Design the ring that grips a 6.35 mm annealed stainless tube in a compression fitting, so that a 100 N pull does not move it, after baking at 300 °C and about 20 refits; it lies on the air side of the seal, and 2,000 are needed a year. With the ring's tip as datum, the tip rests in the 35° conical mouth of a softer sealing ring, 7.85 mm wide, whose end face lies 0.7 mm behind the tip. Behind, a nut with a 9.8 mm bore pushes with up to 7 kN over 1.59 mm of travel, through a hollow shoulder 15° off square that is deepest at its 6.5 mm tube hole, 2.8 mm from the tip.

To bite, the ring must be much harder than annealed tube. I use 17-4PH, turned soft and then aged to 42 HRC. It is aged near 500 °C, so baking at 300 °C leaves it hard.

The nose has a 0.2 mm land round a 6.45 mm bore and widens at 30°. The 35° mouth therefore presses on the tip and turns it into the tube. A 7.7 mm neck carries the thrust forward from a 9.6 mm collar, with a 0.2 mm radius in the corner. The collar starts 1.8 mm back, 1.1 mm clear of the sealing ring, which leaves room for the nose to go in.

In the nut's 9.8 mm bore the collar can sit 0.1 mm off centre, and a 0.25 mm lead-in still guides the tube. The back slopes at 15° to match the shoulder, which also presses the ring inward.

The biting edge is faced and bored, nose outward. Tumbling is left out, as it would round the edge.

The part in FreeCAD (millimetres):

```python
"""Back ferrule."""

from math import radians, sqrt, tan

import FreeCAD as App
import Part
from FreeCAD import Vector


def slope(angle):
    return tan(radians(angle))


SOCKET_D = 6.45
NOSE_D = 6.85
NOSE_ANGLE = 30
BACK_L, BACK_NECK_D, BACK_NECK_L = 2.7, 7.7, 1.8  # the collar stays clear of the front ferrule when swaged
COLLAR_D, COLLAR_CHAMFER, COLLAR_ROOT_R = 9.6, 0.1, 0.2  # the nut's core centres the collar
LEAD_D = SOCKET_D + 0.5  # a 45 degree lead-in for the tube
DRIVE_ANGLE = 15  # of the nut's shoulder and the collar's back
NOSE_L = (BACK_NECK_D - NOSE_D) / 2 / slope(NOSE_ANGLE)
LEAD_Z = BACK_L - (LEAD_D - SOCKET_D) / 2
DRIVE_D = COLLAR_D - 2 * COLLAR_CHAMFER
DRIVE_Z = BACK_L - (DRIVE_D - LEAD_D) / 2 * slope(DRIVE_ANGLE)

# The collar's root: an arc from the neck to the collar's underside
root_start = Vector(BACK_NECK_D / 2, 0, BACK_NECK_L - COLLAR_ROOT_R)
root_end = Vector(BACK_NECK_D / 2 + COLLAR_ROOT_R, 0, BACK_NECK_L)
root_inset = COLLAR_ROOT_R * (1 - 1 / sqrt(2))
root_mid = Vector(BACK_NECK_D / 2 + root_inset, 0, BACK_NECK_L - root_inset)
root = Part.Arc(root_start, root_mid, root_end).toShape()

outline = Part.makePolygon([
    root_end,
    Vector(COLLAR_D / 2, 0, BACK_NECK_L),
    Vector(COLLAR_D / 2, 0, DRIVE_Z - COLLAR_CHAMFER),
    Vector(DRIVE_D / 2, 0, DRIVE_Z),
    Vector(LEAD_D / 2, 0, BACK_L),
    Vector(SOCKET_D / 2, 0, LEAD_Z),
    Vector(SOCKET_D / 2, 0, 0),
    Vector(NOSE_D / 2, 0, 0),
    Vector(BACK_NECK_D / 2, 0, NOSE_L),
    root_start,
])
section = Part.Face(Part.Wire(outline.Edges + [root]))
ferrule = section.revolve(Vector(0, 0, 0), Vector(0, 0, 1), 360)

result = ferrule
Part.show(result)
```
